- Body-side half of a toy robot's left upper arm, with the pivot on which the arm is posed by hand.
- Datum, mm: the shoulder axis, and the arm's lengthwise seam. Distances run from the seam towards the body.
- Outer half: meets it at the seam and is cemented there; its 3.94 mm dowel, 4 long, enters on the axis.
- Torso: closes round the pivot in two halves that part on the axis. Bores of 9.8 from 6.8 to 11.0 and from 12.8 to 15.4; between them there is room up to 13 across.
- A 7.5 × 1.5 O-ring in the second bore must hold the pose, squeezed by about a quarter.
- Forearm: an 8.2 mm stub, with a 6 mm neck and a 7.4 mm head flatted to 5.4, held and cemented between both halves, 16.2 in front of the axis and 2.6 above, rising forwards at 58 degrees.
- Load: 90 N for ten seconds at the wrist, 35 from the axis, sideways or along the arm.
- 200,000 a year.

The sideways pull decides the pivot. 90 N × 35 mm bends it with 3,150 N mm. A 9.6 mm peg with a 4 mm bore has a section modulus of 84 mm³, so it sees 37 MPa, and the pull itself adds 1.5: 39 in all. ABS takes about 42 for a short time: enough for the test, with little to spare.

Peg and shell are one moulding, so no joint lies between them. The torso closes round the peg, which allows a solid flange, 12.2 across and 1.4 thick, between the two bores. It overlaps the first bore by 1.2 all round and stops the arm from being pulled out.

Behind the flange a gland with a 7.5 mm floor holds the O-ring. In the 9.8 bore this leaves 1.15 for a 1.5 cord, a squeeze of 23%. Two slides in the mould form peg, flange and gland.

The bore takes the dowel and keeps the thick peg from sinking. The shell is about 1.6 thick, with a lengthwise rib from shoulder to elbow and half a socket for the stub.

CAD program (CadQuery, mm):

```python
"""Left arm inner. The origin is on the shoulder axis, at the seam; the body lies towards -x, and forwards is -y.

ARM_X (the seam), COLLAR_IN and COLLAR_OUT (the ends of the torso's first bore) are counted from the robot's middle.
"""

import math
import cadquery as cq

X = cq.Vector(1, 0, 0)
Z = cq.Vector(0, 0, 1)
WALL = 1.6
DRAFT = 0.6
LEAD_IN = 0.3
END_PLAY = 0.15


def step(start, length, angle):
    return start[0] + length * math.cos(math.radians(angle)), start[1] + length * math.sin(math.radians(angle))


SHOULDER_RING = 7.5
CORD = 1.5
CORD_GAP = 1.15
GLAND_W = 1.9
PIVOT_PLAY = 0.2
SHOULDER_BORE = SHOULDER_RING + 2 * CORD_GAP
ARM_X = 46.2
ARM_LINE = [(6.8, -0.3), (4.6, 4.3), (-4, 6.5), (-12, 5.9), (-16.5, 3.6), (-18, -0.2), (-15.6, -3.1), (-11, -5.2), (-5.5, -7.2), (0, -6), (4.8, -4)]
ARM_ROWS = [(0, 1), (2, 0.95), (3.8, 0.8), (5.1, 0.56), (5.7, 0.28)]
ARM_MID, ARM_WALL, ARM_ROOM_END, ARM_RIB_T = -5.5, 1.6, -9.5, 1
ELBOW, FOREARM_RISE, ELBOW_D, ELBOW_DEEP = (-16.2, 2.6), 58, 10.2, 5.8
COLLAR_D, COLLAR_IN, COLLAR_OUT = 12, 35.2, 39.4
PEG_D, PEG_FLANGE_D, PEG_FLANGE_H, PEG_TAIL, PEG_BORE = SHOULDER_BORE - PIVOT_PLAY, 12.2, 1.4, 1.2, 4
STUB_D = 8.2
STUB_SHANK = 2.6
STUB_NECK = (6, 1)
STUB_HEAD = (7.4, 1.1)
STUB_FLATS = 5.4
STUB_L = STUB_SHANK + STUB_NECK[1] + STUB_HEAD[1]


def placed(part, plane):
    return cq.Workplane(obj=part.val().moved(cq.Location(plane)))


def peg(at, way, d, length, draft=DRAFT):
    """A round pin that narrows along its way, or widens if the draft is negative."""
    end_r = d / 2 - length * math.tan(math.radians(draft))
    return cq.Workplane(obj=cq.Solid.makeCone(d / 2, end_r, length, cq.Vector(at), way))


def block(xs, ys, zs):
    return cq.Workplane("XY", origin=(min(xs), min(ys), min(zs))).box(*(abs(b - a) for a, b in (xs, ys, zs)), centered=False)


def turned(profile, at=(0, 0, 0), way=Z):
    """A solid of revolution from (radius, height) corners."""
    solid = cq.Workplane("XZ").polyline(profile).close().revolve(360, (0, 0), (0, 1))
    return placed(solid, cq.Plane(at, normal=way))


def bore(at, way, d, depth, true_at=None):
    """A blind hole with a lead-in. A deep one has draft, and is of size d at the depth true_at."""
    r = lambda h: d / 2 + (0 if true_at is None else (true_at - h) * math.tan(math.radians(DRAFT)))
    return turned([(0, -0.01), (r(0) + LEAD_IN, -0.01), (r(LEAD_IN), LEAD_IN), (r(depth), depth), (0, depth)], at, way)


def ring_gland(at, way, d):
    """The groove for an O-ring of that bore."""
    return turned([(d / 2, -GLAND_W / 2), (d / 2 + CORD, -GLAND_W / 2), (d / 2 + CORD, GLAND_W / 2), (d / 2, GLAND_W / 2)], at, way)


FOREARM_WAY = cq.Vector(0, *step((0, 0), 1, 180 - FOREARM_RISE))
ELBOW_PLANE = cq.Plane((0, *ELBOW), xDir=X, normal=FOREARM_WAY)


def arm_body(way, inset=0):
    """Half the upper arm, rising from its seam along x."""
    long, high, thick = 1 - inset / 12, 1 - inset / 6.5, 1 - inset / ARM_ROWS[-1][0]
    rows = []
    for x, share in ARM_ROWS:
        line = [(ARM_MID + (y - ARM_MID) * share * long, z * share * high) for y, z in ARM_LINE]
        rows.append(cq.Workplane("YZ", origin=(way * x * thick, 0, 0)).spline(line, periodic=True, makeWire=True).val())
    return cq.Workplane(obj=cq.Solid.makeLoft(rows))


def stub(play=0):
    """A round shank that takes the bending, and a flatted head that keys it and catches behind a rib of the shells."""
    r, neck_r, head_r = (d / 2 + play for d in (STUB_D, STUB_NECK[0], STUB_HEAD[0]))
    shank, head, end = -STUB_SHANK - play, STUB_HEAD[1] - STUB_L + play, -STUB_L - play
    return (
        turned([(0, shank), (neck_r, shank), (neck_r, head), (head_r, head), (head_r, end + 0.4), (head_r - 0.4, end), (0, end)])
        .intersect(cq.Workplane("XY").box(2 * STUB_D, STUB_FLATS + 2 * play, 20))
        .union(cq.Workplane("XY").circle(r).extrude(shank))
    )


def elbow_socket():
    mouth = turned([(0, 0), (ELBOW_D / 2 - 0.2, 0), (ELBOW_D / 2 + 0.3, 0.9), (ELBOW_D / 2 + 0.35, 8), (0, 8)])
    return placed(stub(0.05).union(mouth), ELBOW_PLANE)


def elbow_cup():
    r = ELBOW_D / 2
    cup = turned([(0, 0), (0, -ELBOW_DEEP), (r - 0.2, -ELBOW_DEEP), (r, -1), (r, 0)]).faces("<Z").edges().fillet(2.4)
    return placed(cup, ELBOW_PLANE)


def arm_rib(way):
    """Ties the elbow to the shoulder against a sideways pull."""
    length = 1 - ARM_ROOM_END
    return (
        cq.Workplane(cq.Plane((0, 0, 0), xDir=(0, 1, 0), normal=(way, 0, 0)))
        .center(-length / 2, 0)
        .rect(length, ARM_RIB_T)
        .extrude(6, taper=-DRAFT)
    )


def arm_shell(way, inside):
    room = arm_body(way, ARM_WALL).cut(block((-9, 9), (-30, ARM_ROOM_END), (-9, 9))).cut(arm_rib(way)).cut(inside)
    cup = elbow_cup().intersect(block((0, way * 9), (-30, 0), (-15, 15)))
    return arm_body(way).union(cup).cut(room).cut(elbow_socket())


PEG_ROOT, PEG_FLANGE = ARM_X - COLLAR_OUT - END_PLAY, ARM_X - COLLAR_IN + END_PLAY
PEG_GLAND = PEG_FLANGE + PEG_FLANGE_H + GLAND_W / 2
PEG_END = PEG_GLAND + GLAND_W / 2 + PEG_TAIL


def make_left_arm_inner():
    r, flange, thrust, back = PEG_D / 2, PEG_FLANGE_D / 2, COLLAR_D / 2 - 0.4, PEG_FLANGE + PEG_FLANGE_H
    inner = arm_shell(-1, peg((0, 0, 0), -X, PEG_BORE + 2.2, 8, -1))
    # Peg: it runs in the torso's two bores, with its flange between them
    inner = inner.union(
        turned([(0, 2), (thrust, 2), (thrust, PEG_ROOT - LEAD_IN), (thrust - LEAD_IN, PEG_ROOT), (r, PEG_ROOT), (r, PEG_FLANGE), (flange - LEAD_IN, PEG_FLANGE),
                (flange, PEG_FLANGE + LEAD_IN), (flange, back - LEAD_IN), (flange - LEAD_IN, back), (r, back), (r, PEG_END - LEAD_IN), (r - LEAD_IN, PEG_END), (0, PEG_END)], (0, 0, 0), -X)
    )
    return inner.cut(ring_gland((-PEG_GLAND, 0, 0), X, SHOULDER_RING)).cut(bore((0, 0, 0), -X, PEG_BORE, PEG_END - WALL, 4))


result = make_left_arm_inner()
```
